- Supports the front edge of a small crane's base plate above a welded steel deck.
- Datum: the crane's turning axis, at the deck's top face.
- Under the deck's 5 mm top sheet, a tube 60 mm wide runs across the machine, its middle 115 mm ahead of the axis.
- The base plate is 20 mm thick and 330 mm wide. Two M20 x 45 bolts come down through it, 115 mm ahead of the axis and 138 mm to either side.
- A hose union on the axis hangs 27 mm below the base plate and must not touch the deck.
- Loads: up to 73 kN down with the boom forward, and about 20 kN of pull on a bolt with the boom to the side.
- Outdoors. One per crane, 60 a year.

This is a spacer that also has to hold threads, so a sawn length of S355 flat bar does both. I lay a 50 x 30 mm bar flat. The 30 mm height leaves 3 mm between the hose union and the deck. At 50 mm wide the bar stands wholly over the 60 mm tube, and its edges bring the 73 kN close to the tube's walls.

The bar is 320 mm long, which leaves 22 mm from each bolt's centre to the end. Both holes are tapped M20 right through. The bolts reach 25 mm into them, more than their own diameter, so no nut is needed in a place that nobody could reach. The bar is welded to the deck and then painted.

CAD program (build123d, mm):

```python
"""Pedestal bar. The origin is the middle of its underside, on the deck's top face, 115 mm ahead of the crane's turning axis."""

import math
from build123d import *

SIDES = (-1, 1)  # left, right; -X is the front
UP = (Align.CENTER, Align.CENTER, Align.MIN)
DOWN = (Align.CENTER, Align.CENTER, Align.MAX)
PEDESTAL = (50, 30)
PEDESTAL_Y = 160
BASE_BOLT_Y = 138


def drill(face, points, d, depth, point=None):
    """Holes into the face; a blind one may end in the drill's point of this angle."""
    with Locations(*[face.location * Pos(*p) for p in points]):
        Cylinder(d / 2, depth, align=DOWN, mode=Mode.SUBTRACT)
        if point:
            with Locations(Pos(0, 0, -depth)):
                Cone(0, d / 2, d / 2 / math.tan(math.radians(point / 2)), align=DOWN, mode=Mode.SUBTRACT)


with BuildPart() as bar:
    Box(PEDESTAL[0], 2 * PEDESTAL_Y, PEDESTAL[1], align=UP)
    drill(Plane.XY.offset(PEDESTAL[1]), [(0, side * BASE_BOLT_Y) for side in SIDES], 20, PEDESTAL[1])

result = bar.part
```
